A small toothed pulley in a robot's wrist has no rim at its free end, where its 9 mm belt could run off; this part closes that end and holds the pulley on its shaft. The pulley is 37.1 mm across its teeth, and the belt's back stands 1.5 mm above them. The 12 mm shaft ends 0.5 mm inside the pulley's face and has an M5 thread on its axis for a cap screw with a 0.6 mm lock washer. From the pulley's face to the cover over it there are 8.5 mm. Each robot has two such pulleys, so 3,000 are needed a year.

One flat disc can do both jobs. The belt's back runs at a radius of 18.5 + 1.5 = 20 mm, so a disc 42 mm across stands 1 mm above it and keeps the belt on.

The thickness is set by the room under the cover. A disc of 2 mm, the 0.6 mm washer and a 5 mm screw head take 7.6 of the 8.5 mm, which leaves 0.9 mm.

A single 5.5 mm hole in the middle takes the M5 screw. Because the shaft ends 0.5 mm short, the disc bears on the pulley and clamps it, not on the shaft. It carries no torque, so it needs neither key nor second screw.

I cut it by laser from DC01 sheet and tumble it, so that no sharp edge touches the belt, then zinc plate it.

The model, in CadQuery:

```python
"""Pulley rim."""

import math
import cadquery as cq

CLEARANCE = {3: 3.4, 4: 4.5, 5: 5.5, 6: 6.6, 8: 9, 10: 11, 12: 13.5}

BELT_PITCH = 5
WRIST_PULLEY_TEETH = 24
PULLEY_RIM, RIM_HIGH = 2, 2.5


def pulley_r(teeth):
    return round(teeth * BELT_PITCH / math.tau - 0.57, 2)


RIM_D = 2 * round(pulley_r(WRIST_PULLEY_TEETH) + RIM_HIGH, 1)

result = (
    cq.Workplane("XY")
    .circle(RIM_D / 2)
    .circle(CLEARANCE[5] / 2)
    .extrude(PULLEY_RIM)
)
```
